A soft-pouch lithium cell lies in the bay of a small aircraft, above a hinged door, and would rattle there. Something must fill the space between the two.
- Datum: the door's inner face, below the cell's centre, in mm.
- The cell is 17 x 30, weighs 6 g, and leaves a gap of 1.0 when new.
- The pouch thickens with age and must never be pressed hard.
- The door's face is flat from 5 ahead of the datum to 15 behind it, and 8 to either side. Ahead of that it rises.
- The part stays on the door whenever the cell is changed.
- 100,000 a year.

The gap shrinks as the cell ages, so the filler must be soft over a long travel; a moulded rib would dent the pouch. I use soft open-cell foam, 1.5 mm thick. In the 1.0 mm gap it is squeezed by 0.5 mm, enough to hold a 6 g cell still, and it can still give way as the pouch swells.

It measures 8 x 10 mm and sits under the cell's centre, ending where the door's flat face ends. It needn't cover the whole cell, and a smaller pad presses less.

A self-adhesive back keeps it on the door. Die cutting from sheet gives the outline in one stroke, with corners of 0.8 mm radius, which lift less easily than sharp ones.

The model, in CadQuery:

```python
"""Cell pad."""

import cadquery as cq

PAD_W = 8
PAD_L = 10
PAD_T = 1.5
PAD_CORNER = 0.8
width = PAD_W
length = PAD_L
thickness = PAD_T

result = (
    cq.Workplane("XY")
    .box(width, length, thickness, centered=(True, True, False))
    .edges("|Z")
    .fillet(PAD_CORNER)
)
```
